Five hinges of a space robot arm each need a thermal cover over the end where the motor can be turned by hand.

- The cover stands on a round face of 292 mm diameter. Heights are from that face. Its rim is 12 mm high, and hook-and-loop tape on it may hold the cover, except where an arm 136 mm wide runs off to one side.
- Under it is a metal cap, 272 mm across at its foot, with a conical side and a flat top of about 118 mm at 36 mm height. The cover should not touch the cap's top.
- The cap has a 30 mm opening in the middle. A 7/16 inch hexagon ends there, at 42 mm height, and a spacewalker puts a socket tool on it without taking the cover off.
- A hem of doubled cloth, 62 mm square and 3 mm thick, is sewn on the cover round the port for that tool.
- Full sun and deep shade, vacuum, gloves.
- Five a year, and no money for moulds.

Insulation here means layers of film under white glass cloth, 1.5 mm thick in all. A sheet like that will not stretch into a bowl, so the cover is drawn over a simple pad and its surplus is gathered into 14 pleats. The pad costs little at five a year.

The foot is 286 mm across and stays 3 mm inside the face. The side then follows the cap at a distance and ends in a flat crown at 41 mm. That leaves about 3 mm between the cloth and the cap's top, so the two do not conduct heat to each other.

A peg on the pad leaves a 36 mm port in the crown. It is 3 mm wider all round than the opening in the cap, so the tool meets metal before it rubs on cloth. The hexagon ends 1 mm above the crown and 2 mm below the top of the hem, where it can be seen through the port.

No weight keeps the cover down, and a foot with a bare edge would end 3 mm short of the rim, with nothing for the tape to hold. So the foot has six tabs of the same sheet, 25 mm wide, that reach 10 mm down the rim and hold there by hook-and-loop tape. They hang 2.5 mm off the rim, which leaves room for the closed tape, and the nearest are over 30 mm clear of the arm.

CAD program (CadQuery, mm):

```python
"""Port dome."""

from math import cos, radians, sin
import cadquery as cq

CLOTH = 1.5
DOME, DOME_PLEATS, PLEAT = ((143, 0), (138, 9), (101, 28), (62, 41)), 14, 3.5
DOME_PORT = 36
RIM_R, TAPE = 146, 2.5  # of the hinge's round face; room for the closed hook-and-loop tape
TABS, TAB_W, TAB_DROP = (RIM_R + TAPE + CLOTH, 7, 180), 25, 10  # radius, count, first angle: the first would lie on the arm, toward -x, and is left out


def polar(radius, angle):
    return radius * cos(radians(angle)), radius * sin(radians(angle))


def angles(pattern):
    return [pattern[2] + 360 * k / pattern[1] for k in range(pattern[1])]


def dome_body(inset=0):
    """Gathered in pleats toward a flat crown."""
    wires = []
    for k, (radius, z) in enumerate(DOME):
        dr, dz = (inset * f for f in ((1.2, 0), (0.8, 0.7), (0.4, 1), (0.2, 1))[k])
        pleat = PLEAT * (0, 0.6, 1.6, 1)[k]
        points = [
            cq.Vector(*polar(radius - dr - pleat * (i % 2), angle), z - dz)
            for i, angle in enumerate(angles((0, 2 * DOME_PLEATS, 0)))
        ]
        wires.append(cq.Wire.makePolygon(points, close=True))
    return cq.Workplane(obj=cq.Solid.makeLoft(wires, True))


def make_dome(port):
    # tabs, out over the face's edge and down its rim
    tab = (
        cq.Workplane("XY")
        .box(15, TAB_W, CLOTH, centered=(False, True, False))  # its inner end goes with the room inside, which is cut next
        .translate((TABS[0] - 15, 0, 0))
        .union(
            cq.Workplane("XY")
            .box(CLOTH, TAB_W, CLOTH + TAB_DROP, centered=(False, True, False))
            .translate((TABS[0] - CLOTH, 0, -TAB_DROP))
        )
    )
    dome = dome_body()
    for angle in angles(TABS)[1:]:
        dome = dome.union(tab.rotate((0, 0, 0), (0, 0, 1), angle))
    dome = dome.cut(dome_body(CLOTH))
    if port:
        dome = dome.cut(
            cq.Workplane("XY", origin=(0, 0, DOME[-1][1])).circle(DOME_PORT / 2).extrude(-2 * CLOTH)
        )
    return dome


result = make_dome(True)
```
